On one side of a robot's forearm a belt drive and a small controller lie open. They need a cover that comes off without tools. The origin is the wrist axis on the frame's outer face; x runs forward, y up.

- The frame's face is rounded: radius 55.5 about (−87, 0) behind, 44.5 about (1.5, 0) in front.
- Under the cover: a 48 mm pulley at (0, 0), 13.5 high; a 32 mm one at (−61, 20), 13.5 high; a 16 mm idler at (−37, −8), 15 high; a controller, 30 × 20 × 11, at (−105, 22).
- Three 6 × 3 magnets sit 1.5 mm deep in the frame at (−135, 0), (−25, −39) and (−29, 41).
- A sensor arm 9.5 mm thick leaves upward through the front edge, from (17, 28) to (23, 46), 10 to 13 mm wide.
- The elbow's covers end at x = −144, and the forearm turns past them.
- It takes only knocks. Indoors, 10 to 30 °C.
- 50 a year.

With no load but knocks, a thin shell will do. It's printed in PLA, 2 mm thick, with its rim on the bed and supports inside, where their marks don't show.

The shell stands 22 mm high, so the inside is 20 mm at its highest and the idler's 15 mm fits under it. The walls slope in above the first 3 mm, and three flat facets trim the top. The rim follows the frame's rounded ends and ends 1.4 mm short of the elbow's covers, so the forearm can turn.

Three posts of 9.5 mm carry magnets opposite those in the frame. Each magnet stands 1.5 mm out of its post and enters the frame's pocket. The magnets therefore locate the cover as well as hold it, and no screws or clips are needed.

The sensor arm passes through a notch in the rim with 0.3 mm of clearance, so the cover lifts off without touching it. The outer face has no window. The belt runs onto the 48 mm pulley only 6 to 7 mm below it, so through an opening of even 30 × 10 mm a fingertip could be drawn in, and nothing in the brief needs one.

CAD program (build123d, mm):

```python
"""Wrist near cover. Here the wrist axis stands at x = 261, y = 0, and the frame's outer face at z = 46."""

from functools import cache
from math import acos, atan2, cos, pi, sin
from build123d import *

FOREARM = 261
SLIP = 0.1
RUN = 0.3
LEAD_IN = 0.5
COVER_MAGNET = (6, 3)
MAGNET_PEG = 1.5
COVER_WALL = 2
FOREARM_REAR = 174
FRAME_OUT = 46
WRIST_COVER = [(FOREARM_REAR, 0, 55.6), (FOREARM + 3, 0, 46), (283, 42, 4), (163, 54, 4)]
WRIST_COVER_CROWN = [(FOREARM_REAR, 0, 50), (FOREARM - 2, 0, 36), (278, 32, 4), (163, 47, 4)]
WRIST_COVER_Z = (FRAME_OUT, 49, 68)
WRIST_FACETS = [
    ((211, -7, 68), (293, -11, 68), (240, 42, 62.5)), ((136, -14, 68), (187, 9, 68), (150, 50, 62)),
    ((183, -40, 68), (293, -11, 68), (262, -46, 55)),
]
WRIST_MAGNETS = [(126, 0), (236, -39), (232, 41)]
TAB = [(FOREARM + 17, 28, 5), (FOREARM + 23, 46, 6.5), (FOREARM + 28, 67, 6.5)]
TAB_SCREWS = [(FOREARM + 26, 17), TAB[0][:2]]
TAB_THICK = 9.5
ADD = Mode.ADD
CUT = Mode.SUBTRACT
CENTRE = [(0, 0)]


def polygon(points):
    with BuildSketch() as sketch:
        Polygon(*points, align=None)
    return sketch.sketch


def contour(wheels, grow=0):
    """The outline drawn anticlockwise round circles (x, y, r); a negative r is a hollow curve."""
    wheels = [(Vector(x, y), r + grow) for x, y, r in wheels]
    normals = [atan2((b - a).Y, (b - a).X) - acos((ra - rb) / (b - a).length) for (a, ra), (b, rb) in zip(wheels, wheels[1:] + wheels[:1])]
    with BuildSketch() as sketch:
        with BuildLine():
            for k, (centre, r) in enumerate(wheels):
                start, end = normals[k - 1], normals[k]
                sweep = (end - start) % (2 * pi) if r > 0 else -((start - end) % (2 * pi))
                ThreePointArc(*[centre + Vector(cos(a), sin(a)) * r for a in (start, start + sweep / 2, end)])
                following, r_next = wheels[(k + 1) % len(wheels)]
                Line(centre + Vector(cos(end), sin(end)) * r, following + Vector(cos(end), sin(end)) * r_next)
        make_face()
    return sketch.sketch


def slab(sketch, z0, z1, mode=ADD, on=Plane.XY):
    extrude(on.offset(min(z0, z1)) * sketch, abs(z1 - z0), dir=on.z_dir, mode=mode)


def boss(d, z0, z1, at=CENTRE, mode=ADD, on=Plane.XY):
    with Locations(*[on.location * Pos(x, y, (z0 + z1) / 2) for x, y in at]):
        Cylinder(d / 2, abs(z1 - z0), mode=mode)


def bore(d, z0, z1, at=CENTRE, on=Plane.XY):
    boss(d, z0, z1, at, CUT, on)


def turned(profile, at=CENTRE, mode=ADD, on=Plane.XY):
    """A profile of (radius, height), revolved at each place."""
    body = revolve(Plane.XZ * polygon(profile), Axis.Z, mode=Mode.PRIVATE)
    with Locations(*[on.location * Pos(x, y) for x, y in at]):
        add(body, mode=mode)


def seat(d, mouth, floor, at=CENTRE, on=Plane.XY, lead=LEAD_IN):
    """A bore with a lead-in at its mouth."""
    way = lead if floor > mouth else -lead
    turned([(0, mouth), (d / 2 + lead, mouth), (d / 2, mouth + way), (d / 2, floor), (0, floor)], at, CUT, on)


def glued_seat(size, mouth, way, at, on=Plane.XY, sunk=0):
    """The pocket of a magnet or a sensor."""
    seat(size[0] + SLIP, mouth, mouth + way * (size[1] + sunk), at, on, lead=0.3)


def facet(points, inside, inset=0):
    """Takes off all that lies beyond the plane through three points, seen from inside."""
    a, b, c = map(Vector, points)
    normal = (b - a).cross(c - a).normalized()
    if normal.dot(a - Vector(inside)) < 0:
        normal = -normal
    split(bisect_by=Plane(a - normal * inset, z_dir=normal), keep=Keep.BOTTOM)


def to_side(side):
    """Handed pieces are drawn for the near side."""
    if side == "far":
        mirror(about=Plane.XY, mode=Mode.REPLACE)


def cover_form(rim, crown, levels, facets, wall=0):
    """A faceted cover as a solid; with a wall, the room inside it."""
    foot, shoulder, top = levels
    with BuildPart() as form:
        sections = ((rim, foot - wall), (rim, shoulder - 0.4 * wall), (crown, top - wall))
        loft([Plane.XY.offset(z) * contour(wheels, -wall) for wheels, z in sections], ruled=True)
        middle = form.part.center()
        for points in facets:
            facet(points, (middle.X, middle.Y, foot), wall)
    return form.part


def cover_shell(rim, crown, levels, facets, magnets):
    """Builds a hollow cover with its magnet posts."""
    foot, _, top = levels
    with BuildPart() as room:
        add(cover_form(rim, crown, levels, facets, COVER_WALL))
        bore(COVER_MAGNET[0] + 3.5, foot, top, magnets)
    add(cover_form(rim, crown, levels, facets))
    add(room.part, mode=CUT)
    glued_seat(COVER_MAGNET, foot, 1, magnets, sunk=-MAGNET_PEG)


def tab_outline(grow=0):
    (x0, y0, r0), middle, top = TAB
    with BuildSketch() as outline:
        add(contour([(*TAB_SCREWS[0], r0), (x0, y0, r0)], grow))
        add(contour([(x0, y0, r0), middle], grow))
        add(contour([middle, top], grow))
    return outline.sketch


@cache
def make_wrist_cover(side):
    with BuildPart() as cover:
        cover_shell(WRIST_COVER, WRIST_COVER_CROWN, WRIST_COVER_Z, WRIST_FACETS, WRIST_MAGNETS)
        if side == "near":
            slab(tab_outline(RUN), FRAME_OUT, FRAME_OUT + TAB_THICK + RUN, CUT)
        to_side(side)
    return cover.part


result = make_wrist_cover('near')
```
